The shoulders and elbows of a flapping wing turn on 3 mm steel pins, and need a bearing in each arm plate. There are eight to a drone, so 40 a year.

The plates are 2 mm phenolic laminate, in pairs with their inner faces 14.8 mm apart. You may choose the hole in the plate, up to 6 mm. Each bearing takes about 200 N across the pin. It swings to and fro by up to 59 degrees, about 4.5 times a second, in grease.

The part that sits between the plates comes within 0.7 mm of each inner face at the elbow, and 0.8 mm at the shoulder, and may rub there lightly. The bearing must not be able to work its way out of the plate.

A ball bearing with a 3 mm bore is too weak for 200 N that swings to and fro, so this is a plain bush in phosphor bronze. It is 2.6 mm long, which gives 200 / (3 x 2.6) = 26 MPa on the pin.

The outside is 5 mm, pressed into a hole reamed to 4.98 mm. The hole has a 0.3 mm lead-in at both faces, so 1.4 mm of the 2 mm laminate bears: 200 / (5 x 1.4) = 29 MPa. A bare pin would press with 33 MPa even over the full thickness, and wear the hole as it swings.

A flange of 6.5 x 0.6 mm lies on the inner face of the plate. It gives the middle part a bronze face to rub on, with 0.1 mm to spare at the elbow and 0.2 mm at the shoulder. That part also traps the bush, so the press fit alone need not hold it. The body below the flange is 2 mm long and ends flush with the plate.

The bore is 3.03 mm for a running fit. Bore and outside are made in one chucking, which keeps them concentric.

The model, in CadQuery:

```python
"""Wing bush. Its flange lies between the arm plates, where the middle part traps it. z = 0 is the flange's rubbing face, and the body stands up from it."""

import cadquery as cq

PLAY = 0.03
WING_BUSH = (3, 5, 2.6, 6.5)
FLANGE = 0.6


def flanged_bush(bore, outside, long, flange):
    return (
        cq.Workplane("XY")
        .circle(flange / 2)
        .extrude(FLANGE)
        .faces(">Z")
        .workplane()
        .circle(outside / 2)
        .extrude(long - FLANGE)
        .faces(">Z")
        .workplane()
        .hole(bore + PLAY)
    )


result = flanged_bush(*WING_BUSH)
```
